The stem turns the ball of a small vacuum valve by 90° and seals where it leaves the body. Distances run from the ball's centre along the stem. The ball has a slot 3 mm wide with its floor at 6.8. The body's Ø10 bore runs from 9.5 to 16, where a bracket with a Ø6.6 hole covers it. A sleeve with Ø6 bore begins at 20.2, and its M4 set screw presses at 31.2, in line with the slot's length; the next shaft begins at 37. The seal is an O-ring of 7.5 bore and 1.5 cord. Torque is about 0.6 N m, as the travel stops act on the sleeve. Solvent vapour may reach the stem. 1,200 are needed a year.

Vapour and a sliding seal call for a smooth stainless surface; I take 303, which machines more easily than 304.

The journal is Ø9.95 in the Ø10 bore. Its groove, Ø7.6 and 2.2 wide, leaves the cord 1.2 mm, a squeeze of a fifth. The journal ends at 15.9, just under the bracket, whose Ø6.6 hole lets only the thinner shank through. So the bracket keeps the stem in and no clip is needed.

Inside, a blade 8 wide and 2.9 thick enters the slot and ends 0.3 above its floor. At 0.6 N m it sees about 34 MPa of shear. The Ø5.95 shank ends at 35, short of the next shaft, with a flat 10 long under the set screw, so the screw can't slip or raise a burr in the sleeve's bore.

Journal, groove and shank are turned in one chucking, so they run true; blade and flat are milled.

The part in build123d (millimetres):

```python
"""Valve stem. Blade for the ball, journal with an O-ring, flat for the coupling; the bracket keeps it in"""

from build123d import *

VALVE_BAR = 32
VALVE_ROOM = 19
VALVE_FACE = VALVE_BAR / 2
O_GAP = 1.2
O_GROOVE = 2.2
BALL_SLOT = 3
BALL_SLOT_FLOOR = 6.8
STEM_D, STEM_BLADE, STEM_GROOVE, STEM_END, STEM_FLAT = 10, 8, 12.7, 35, 10
SHAFT_D = 6
SHAFT_FLAT = 4.5
COUPLING_BORE = 6
SHANK_D = COUPLING_BORE - 0.05
HANGING = (Align.CENTER, Align.CENTER, Align.MAX)


def half_section(*points):
    """Radius and height of a round piece's corners, to revolve about z."""
    with BuildSketch(Plane.XZ) as half:
        Polygon(*points, align=None)
    return half.sketch


r, root, blade, shank = STEM_D / 2 - 0.025, STEM_D / 2 - O_GAP, STEM_BLADE / 2, SHANK_D / 2
tip, low, high = BALL_SLOT_FLOOR + 0.3, VALVE_ROOM / 2, VALVE_FACE - 0.1
near, far = STEM_GROOVE - O_GROOVE / 2, STEM_GROOVE + O_GROOVE / 2
with BuildPart() as stem:
    revolve(half_section((0, tip), (blade, tip), (blade, low), (r - 0.3, low), (r, low + 0.3), (r, near), (root, near), (root, far), (r, far), (r, high),
                         (shank, high), (shank, STEM_END - 0.5), (shank - 0.5, STEM_END), (0, STEM_END)), Axis.Z)
    with Locations((0, 0, low)), GridLocations(STEM_D + BALL_SLOT - 0.1, 0, 2, 1):
        Box(STEM_D, STEM_D, low, align=HANGING, mode=Mode.SUBTRACT)
    with Locations((0, SHAFT_FLAT, STEM_END)):
        Box(SHAFT_D, SHAFT_D, STEM_FLAT, align=HANGING, mode=Mode.SUBTRACT)

result = stem.part
```
